The coil of a 2.2 kW room air conditioner is made of three slabs, each filled end to end with twelve of these stacks. A stack passes heat between the air and eight refrigerant tubes, about 61 W in all.

- Tubes: 6 mm across when they are pushed through, then expanded to 6.25 mm to grip.
- Tube centres from one corner, as length by depth: 7, 28, 49 and 70 mm at 6 mm deep; 17.5, 38.5, 59.5 and 80.5 mm at 18 mm deep.
- Room: 87.9 mm along the slab, 30 mm deep between fan and filters, and 48.6 mm along the tubes.
- Air passes at about 1.1 m/s. In cooling, water has to run down and off.
- 7.2 million stacks a year.

Air takes up heat poorly, so the stack needs surface. Twenty-seven aluminium fins, each 87.5 × 24 mm, offer about 0.1 m² counting both faces. At 0.15 mm thick they add little weight.

The pitch is 1.8 mm, which fills the 48.6 mm with 27 fins and leaves 1.65 mm between them for air and water.

Each hole has a collar drawn from the fin itself, 6.15 mm inside. The 6 mm tube has 0.15 mm to slide through, and once expanded it bears on the collar's whole length instead of on a 0.15 mm edge. A collar 6.25 mm inside would not grip: the tube grows to 6.25 mm and would only just meet it. At 6.15 mm there is 0.1 mm of interference. The collars also space the fins, so no separate spacers are needed. They stand 1.65 mm high on the last fin too, which brings the stack to the full 48.6 mm. Without them it would end at 46.95 mm, and nothing would keep the 1.65 mm to the next stack.

Twelve stacks take 583.2 mm of the 583.4 mm between the coil's end plates. The coil's designer is therefore asked to start the first stack 0.1 mm from the left plate instead of 0.8 mm, where the last one would run 0.6 mm into the right plate.

The outline is a plain rectangle with the tube rows staggered, so tubes in the second row stand in the gaps of the first. At this number the fins are stamped with their collars and stacked at the press.

The model, in FreeCAD:

```python
"""Fin pack."""

import FreeCAD as App
import Part
from FreeCAD import Vector

SLAB_L = 87.5
SLAB_T = 24
TUBE_PITCH = 21
COLLAR_D = 6.15  # grips the tube, which is expanded to 6.25
TUBES = [(7 + TUBE_PITCH * (k + row / 2), 6 + 12 * row) for row in (0, 1) for k in range(4)]
FIN_T = 0.15
FIN_PITCH = 1.8
FINS = 27

length = FINS * FIN_PITCH  # the last fin's collars reach to the next stack

fins = [Part.makeBox(SLAB_L, SLAB_T, FIN_T, Vector(0, 0, k * FIN_PITCH)) for k in range(FINS)]
collars = [Part.makeCylinder(COLLAR_D / 2 + FIN_T, length, Vector(x, y, 0)) for x, y in TUBES]
bores = [Part.makeCylinder(COLLAR_D / 2, length, Vector(x, y, 0)) for x, y in TUBES]

result = fins[0].multiFuse(fins[1:] + collars).cut(bores).removeSplitter()
Part.show(result)
```
